- Job: lifts one corner of a racing quadcopter, turning clockwise seen from above. Two to a craft, 3,000 a year, plus crash spares.
- Class: 5-inch.
- Datum: the flat seat on the motor, 9.6 mm across.
- A 5 mm stud stands 12 mm above the seat, threaded M5 from 5.2 mm up. A flanged lock nut, 5.7 mm high and 11.8 mm across the flange, clamps the propeller and should end level with the stud.
- Torque passes by friction at the seat.
- Nearest fixed part at blade height: 71 mm from the axis. The next rotor's axis is 147 mm away.
- Duty: 19 N of thrust at 34,000 rpm, with up to 0.24 N m.
- It hits gates and grass, and should bend before it shatters.

Stud and nut fix the hub's height: 12 − 5.7 = 6.3 mm. I make the hub 12.8 mm across, so the nut's flange does not overhang it.

Three blades give more blade area than two in a disc of 129.6 mm. Their pitch is about 92 mm near three quarters of the radius.

At 34,000 rpm a blade of about 1 g centred at 31 mm pulls 0.001 × 0.031 × 3,560² = 390 N. The section therefore thickens from about 1.1 mm near the tip to 3 mm at 8 mm radius, and meets the hub with a 0.6 mm fillet.

Polycarbonate bends before it breaks, and moulding repeats the twisted blades cheaply. The melt sets the thin end: tips near 1.1 mm and trailing edges of at least 0.4 mm, thicker than the air would like.

Three pockets, 4.5 mm deep, core out the hub between the blades. The bore is reamed to 5 mm after moulding, so it runs true.

CAD program (CadQuery, mm):

```python
"""Propeller CW."""

import math
import cadquery as cq

BLADES, HUB_D, HUB_H, HUB_BORE = 3, 12.8, 6.3, 5
HUB_POCKET_D, HUB_POCKET_R, HUB_POCKET_DEEP = 2, 4.4, 4.5  # one between each two blades
BLADE_ROWS = [(3, 3, -4.4, 4, 1.6, 4.2), (8, 5, -5.5, 5, 1.1, 3), (13, 6.1, -6.3, 6.3, 0.8, 2.4), (20, 6.4, -7.4, 6.6, 0.7, 2),
              (30, 6.4, -7, 6.3, 0.8, 1.6), (40, 6.2, -5.6, 5.7, 1.3, 1.4), (50, 4.8, -4.4, 4.6, 1.9, 1.2), (57, 3.1, -4.1, 3.7, 2.1, 1.1),
              (61, 1.7, -4.1, 3.2, 2.1, 1.1), (63.5, 0.2, -3.9, 2.7, 2, 1.1), (64.7, -1.2, -3.2, 2.4, 2.1, 1)]
CAMBER, ROOT_BLEND = 0.04, 0.6  # at 34,000 rpm a blade pulls 394 N, and its flared root bears 33 MPa
BLADE_WALL, BLADE_NOSE, BLADE_TAIL, TAIL_SHARE, TAIL_TAPER = 1.1, 0.25, 0.4, 0.06, 0.7
BLADE_STATIONS = (0, 0.03, 0.12, 0.27, 0.46, 0.67, 0.84, 0.94, 1)


def camber_point(row, share, hand, lift=0):
    """A point of a blade's section, from 0 at the leading to 1 at the trailing edge; lift 1 is the upper face, -1 the lower."""
    r, lead, trail, lead_z, trail_z, thick = row
    chord, nose = lead - trail, math.sqrt(abs(share))
    tail, slope = max(BLADE_TAIL, TAIL_SHARE * chord), (lead_z - trail_z) / chord + 4 * CAMBER * (2 * share - 1)
    edge = BLADE_NOSE + (tail - BLADE_NOSE) * share
    swell = edge + (thick - edge) * 1.6 * nose * (1 - share ** 3)  # a round nose, and thickest at half the chord as fast sections are
    least = min(thick, BLADE_WALL * math.hypot(1, slope), BLADE_NOSE + nose * math.sqrt(chord), tail + TAIL_TAPER * (1 - share) * chord)
    z = lead_z + (trail_z - lead_z) * share + CAMBER * chord * 4 * share * (1 - share)
    return cq.Vector(r, hand * (lead - chord * share), z + lift * max(swell, least) / 2)


def blade_section(row, hand):
    upper, lower = ([camber_point(row, share, hand, lift) for share in BLADE_STATIONS] for lift in (1, -1))
    steps = list(range(len(BLADE_STATIONS)))
    return cq.Wire.assembleEdges([
        cq.Edge.makeSpline(upper, parameters=steps), cq.Edge.makeLine(upper[-1], lower[-1]),
        cq.Edge.makeSpline(lower[::-1], parameters=steps), cq.Edge.makeLine(lower[0], upper[0])])


def on_hub(edge):
    return all(abs(math.hypot(end.X, end.Y) - HUB_D / 2) < 0.1 for end in edge.Vertices())


def propeller_blank(hand):
    """Before the hub is bored. hand 1 lifts when it turns anticlockwise, seen from above."""
    blade = cq.Solid.makeLoft([blade_section(row, hand) for row in BLADE_ROWS])
    blades = cq.Workplane("XY").polarArray(0, 0, 360, BLADES).eachpoint(lambda loc: blade.moved(loc))
    pocket = cq.Solid.makeCone(HUB_POCKET_D / 2, HUB_POCKET_D / 2 - 0.08, HUB_POCKET_DEEP,
                               cq.Vector(0, 0, 0), cq.Vector(0, 0, -1))
    pockets = (
        cq.Workplane("XY", origin=(0, 0, HUB_H))
        .polarArray(HUB_POCKET_R, 180 / BLADES, 360, BLADES)
        .eachpoint(lambda loc: pocket.moved(loc), combine=False, useLocalCoordinates=False)
    )
    # the callback's places are global, so the pockets open at the hub's top
    return (
        cq.Workplane("XY")
        .circle(HUB_D / 2)
        .extrude(HUB_H, taper=0.6)
        .union(blades)
        .edges()
        .filter(lambda edge: edge.geomType() == "BSPLINE" and on_hub(edge))
        .fillet(ROOT_BLEND)
        .cut(pockets)
    )


def propeller(hand):
    return propeller_blank(hand).faces("<Z").workplane(origin=(0, 0, 0)).hole(HUB_BORE)


result = propeller(-1)
```
